Seven thin tubes in a soft 6 mm sleeve arch over a robot's lifting arm, and this part holds the arch up so that the tubes neither kink nor touch the plate. Measured from its mounting point on the arm's top, where there is an M2 thread 7 mm deep, the sleeve must pass front to back 70 mm up and 5 mm to the left, free to slide; the pull is below 1 N, the arm moves 52 mm up and down, drips of salt solution occur, and the yearly need is 25.

A single bent wire does this without any joint. I use 2 mm stainless 304, which takes an M2 thread directly on its end and resists the salt. The thread is 9 mm long: 6 mm goes into the arm, and the rest takes a lock nut.

The stem is straight for 79 mm. It then turns over to the left through 180° at 5 mm radius, drops 4 mm and turns back under through 90°. That forms an eye 8 mm wide and 12 mm high inside, in which the 6 mm sleeve slides freely. The wire's end stops 2 mm short of the stem, too narrow for the sleeve to slip out.

A sideways pull of 1 N at 73 mm bends the stem by F·L³/3EI = 0.9 mm, which does not matter to a hose. All bends have the same radius and lie in one plane, so one setting of the bender makes the part.

The part in build123d (millimetres):

```python
"""Tube guide. The origin is the wire's lower end, 6 mm below the arm's top."""

from build123d import *

WIRE_D = 2
EYE = [("BEND", 180, 5), ("FEED", 4), ("BEND", 90, 5), ("FEED", 2)]
Z_WIRE = [("FEED", 79), *EYE]
UP = (0, 0, 1)
LEFT = (-1, 0, 0)
moves = Z_WIRE
toward = LEFT

spot, heading, side, edges = Vector(), Vector(UP), Vector(toward), []
for move, size, *radius in moves:
    if move == "FEED":
        edges.append(Edge.make_line(spot, spot := spot + heading * size))
    elif move == "TURN":
        side = side.rotate(Axis((0, 0, 0), heading), size)
    else:
        centre, pivot = spot + side * radius[0], Axis((0, 0, 0), heading.cross(side))
        middle, end = (centre + (spot - centre).rotate(pivot, angle) for angle in (size / 2, size))
        edges.append(Edge.make_three_point_arc(spot, middle, end))
        spot, heading, side = end, heading.rotate(pivot, size), side.rotate(pivot, size)
with BuildPart() as wire:
    with BuildSketch():
        Circle(WIRE_D / 2)
    sweep(path=Wire(edges))

result = wire.part
```
